Clippings from a nail clipper are to be caught by a case that rides on the lower jaw only, slides off over its tail for emptying with a pull of 3 to 15 N, and is held in the fingers against a 50 N press. From the edge's corners, x = 0, and the jaw's underside, z = 0, this 1.7 mm thick jaw is 77 mm long and 13.8 mm wide at x = 4.8, tapering by 0.55° a side; its ears, from x = 6 to 7.8, reach 7.6 mm from the centreline with flanks at 45° in front and 25° behind, a post head of 6.5 mm diameter hangs 1.6 mm below it at x = 7.8, and it bows downward between its ends in use. The upper jaw, also 1.7 mm thick, lies on it from x = 60 to 74.7 and rises forward at 6.2°, the stowed lever rests on the case at z = 5.2 near the tail, and 300,000 cases a year must stand water.

Polypropylene suits a wet snap fit. The case is moulded as a sleeve over one long core, with the sides tapering by 0.55°, like the jaw.

The floor starts at x = 12. Ahead of it the post's head has its room, and the side walls are free arms. A flared groove in each arm leads the ear over a 0.25 mm barb into a pocket. Such a low barb can spring off the core, so the mould needs no slide. The pull is estimated at 5 N, still to be tested; the smallest barb within tolerance may fall below 3 N.

At the tail, two ribs reach 2.2 mm forward from the end wall and hold the lower jaw on the floor, clear of the upper jaw. From there the floor falls away by 1°, to leave the jaw room to bow.

Floor, roof and end wall are 1.2 mm thick. The roof covers only the part behind x = 48, where the lever rests, so the upper jaw can rise ahead of it.

The model, in CadQuery:

```python
"""Case. A sleeve, closed at the tail, with a pocket and a groove for each ear, and the ribs over the lower jaw's tail.

x runs back from the corners of the cutting edge; z = 0 is the lowest level of the case, and the lower jaw's underside lies at z = JAW_Z = 2.4.
"""

from math import cos, radians, sin, tan
import cadquery as cq

STRIP = 1.7
LOWER_L = 77
KINK_X = 60
JAW_W = 13.8
SHOULDER_X = 4.8
SPREAD = 6.2
OFFSET = 0.1  # the upper jaw's edge passes this far ahead of the lower one
EAR_X = 6
EAR_L = 1.8
EAR_Y = 7.6
EAR_CATCH, EAR_RAMP = 45, 25  # the ears' front and rear flanks
POST_X = 7.8
NOSE = 2.7
NOSE_R = 1
SEAT_H, SEAT_BIAS = 1.6, 1  # the lever's seat on the upper jaw; here it only helps to set PIN_Z, the height of the lever's pin, up to which the room is cut
CASE_NOSE = [(0.5, 16, 1.4, 9.2), (1.5, 16.7, 0.8, 10), (3.5, 17.3, 0.3, 10.6), (8, 17.9, 0, 10.8)]
CASE_R, TAIL_EDGE, TIP_EDGE, CASE_PLAY = 0.9, 0.8, 0.5, 0.2
DRAFT = 0.55  # case and jaws taper to the tail
WALL, ROOF_X, ROOF_PLAY = 1.2, 48, 0.6  # the stored grip lies on the roof
SEAT_PLAY, END_PLAY = 0.1, 0.3  # the case rides on the lower jaw alone, by its ears and its tail
TAIL_RIB_PITCH, TAIL_RIB_W, TAIL_RIB_L, TAIL_RIB_LEAD = 3.6, 0.8, 2.2, 0.7  # two ribs hold that tail on the floor
FLOOR_X, FLOOR_FALL = 12, 1  # ahead of the floor the walls are spring arms; the floor falls away from the bowed jaw
BARB, FUNNEL, EAR_PLAY = 0.25, 2, 0.05  # a flared groove leads each ear over a barb into its pocket


def both_sides(points):
    return [(x, -y) for x, y in points] + points[::-1]


def jaw_half(x):
    return JAW_W / 2 - (x - SHOULDER_X) * tan(radians(DRAFT))


PARTING_X, CASE_W, _, CASE_H = CASE_NOSE[-1]
JAW_Z = round(WALL + (LOWER_L - PARTING_X) * tan(radians(FLOOR_FALL)), 1)
JOINT_Z = JAW_Z + STRIP
ROOM_L = LOWER_L + END_PLAY
CASE_L, CASE_TAIL_H = ROOM_L + WALL, JOINT_Z + STRIP + ROOF_PLAY + WALL
NOSE_LIFT = SEAT_H + (NOSE - NOSE_R / 2) * sin(radians(SEAT_BIAS))
PIN_Z = JOINT_Z + (KINK_X - OFFSET - POST_X) * tan(radians(SPREAD)) + (STRIP + NOSE_LIFT) / cos(radians(SPREAD))


def ear():
    """The corners of an ear in plan."""
    catch, ramp = ((EAR_Y - JAW_W / 2) / tan(radians(angle)) for angle in (EAR_CATCH, EAR_RAMP))
    return [(EAR_X - catch, JAW_W / 2), (EAR_X, EAR_Y), (EAR_X + EAR_L, EAR_Y), (EAR_X + EAR_L + ramp, JAW_W / 2)]


def case_loft(rows):
    """A loft through rounded rectangles, each given by x, width, bottom and top."""
    sketches = [
        cq.Sketch().rect(width, top - bottom).vertices().fillet(CASE_R).moved(cq.Location((0, (bottom + top) / 2, x)))
        for x, width, bottom, top in rows
    ]
    sections = cq.Workplane("YZ").placeSketch(*sketches).vals()
    wires = [face.outerWire() for section in sections for face in section]
    return cq.Workplane(obj=cq.Solid.makeLoft(wires))


def case_body():
    """The outside of the case."""
    tail = (CASE_L, CASE_W - 2 * (CASE_L - PARTING_X) * tan(radians(DRAFT)), JAW_Z - WALL, CASE_TAIL_H)
    body = case_loft(CASE_NOSE).union(case_loft([CASE_NOSE[-1], tail]))
    return body.faces(">X").edges().fillet(TAIL_EDGE)


def case_room():
    """The room for the jaws: open at the front, below as far as the floor, and on top as far as the roof."""
    floor_z = JAW_Z - (ROOM_L - FLOOR_X) * tan(radians(FLOOR_FALL))
    ceiling = [(x, CASE_H - WALL - (CASE_H - CASE_TAIL_H) * (x - PARTING_X) / (ROOM_L - PARTING_X)) for x in (ROOM_L, ROOF_X)]
    plan = (
        cq.Workplane("XY")
        .polyline(both_sides([(0, jaw_half(0) + CASE_PLAY), (ROOM_L, jaw_half(ROOM_L) + SEAT_PLAY)]))
        .close()
        .extrude(PIN_Z)
    )
    return (
        cq.Workplane("XZ")
        .polyline([(0, 0), (FLOOR_X, 0), (FLOOR_X, floor_z), (ROOM_L, JAW_Z), *ceiling, (ROOF_X, PIN_Z), (0, PIN_Z)])
        .close()
        .extrude(CASE_W, both=True)
        .intersect(plan)
    )


case = case_body().cut(case_room())
case = case.edges("<X").sort(lambda edge: edge.Length())[-2:].fillet(TIP_EDGE)

pockets = (
    cq.Workplane("XY", origin=(0, 0, JAW_Z - SEAT_PLAY))
    .polyline(both_sides([(x, y + EAR_PLAY) for x, y in ear()]))
    .close()
    .extrude(STRIP + 2 * SEAT_PLAY)
)

groove_sections = [
    cq.Sketch()
    .rect(2 * (EAR_Y + EAR_PLAY - BARB + jaw_half(x) - jaw_half(EAR_X)), STRIP + 2 * (SEAT_PLAY + flare))
    .moved(cq.Location((0, JAW_Z + STRIP / 2, x)))
    for x, flare in ((0, FUNNEL), (EAR_X, 0))
]
grooves = cq.Workplane("YZ").placeSketch(*groove_sections).loft()

case = case.cut(pockets).cut(grooves)

rib_x, rib_z = ROOM_L - TAIL_RIB_L, JOINT_Z + SEAT_PLAY
rib_top = rib_z + STRIP + WALL
rib = (
    cq.Workplane("XZ")
    .polyline([
        (rib_x + TAIL_RIB_LEAD, rib_z),
        (ROOM_L, rib_z),
        (ROOM_L, rib_top),
        (rib_x, rib_top),
        (rib_x, rib_z + TAIL_RIB_LEAD),
    ])
    .close()
    .extrude(TAIL_RIB_W / 2, both=True)
)
for y in (-TAIL_RIB_PITCH / 2, TAIL_RIB_PITCH / 2):
    case = case.union(rib.translate((0, y, 0)))

result = case
```
